Needed: a fixed abutment for the M10 jack screw that tightens a cart's drive chain.

- It sits in a gap 33 mm wide, between the back of a welded steel slide plate and the side of a 100 mm square frame tube. Both may be welded to.
- Datum: the plate's back face, at the height of the screw's axis.
- The screw pushes the middle of a 25 mm thick block that slides against the plate, so its axis lies 12.5 mm from the datum face.
- The tube's corner radius begins 21 mm above the axis.
- Along the screw there is 18 mm before the sliding block's rearmost position.
- Screw force: up to 7.5 kN. The screw is turned and locked from outside with spanners.
- 40 pieces a year, painted with the frame.

The lug fills the gap as a short bridge, welded at both ends, so it also ties the slide plate to the frame tube. It is laser cut from 12 mm S235: 33 wide and 40 high.

With 20 mm above the axis it stays just below the tube's corner radius and meets a flat face for the weld. The M10 thread lies 12.5 mm from the plate, in line with the sliding block, so the screw doesn't tilt it. That puts the hole 4 mm off the lug's middle.

Taken as a simple beam, 7.5 kN × 33 / 4 gives 62 N m. Through the hole the section is 30 × 12, so the stress is 86 MPa. The thickness gives 12 mm of thread, more than the screw's diameter, and leaves 6 mm free before the block.

CAD program (OpenSCAD, mm):

```openscad
// Tensioner lug. Ties the slide plate to the frame tube, and carries the screw that pushes the sliding block (TENSIONER_NUT).
//
// The origin is the middle of the face toward the block. The datum, the slide plate's back face, lies at x = -16.5; y points up, z away from the block.

$fn = 96;

SIDE_X = 280;
TUBE = 100;
TENSIONER_NUT = [44, 56, 25];
SLIDE_X = 182;
SLIDE_T = 15;
SLIDE_LUG_H = 40;
LUG_T = 12;

SLIDE_LUG_W = SIDE_X - TUBE / 2 - SLIDE_X - SLIDE_T;
SLIDE_JACK = [[(TENSIONER_NUT[2] - SLIDE_LUG_W) / 2, 0]];

// A flat plate on z = 0 with round corners and holes of diameter d at the points.
module plate(w, h, t, r, d, points) {
    linear_extrude(height = t)
        difference() {
            offset(r = r)
                square([w - 2 * r, h - 2 * r], center = true);
            for (p = points)
                translate(p)
                    circle(d = d);
        }
}

plate(SLIDE_LUG_W, SLIDE_LUG_H, LUG_T, 2, 10, SLIDE_JACK);
```
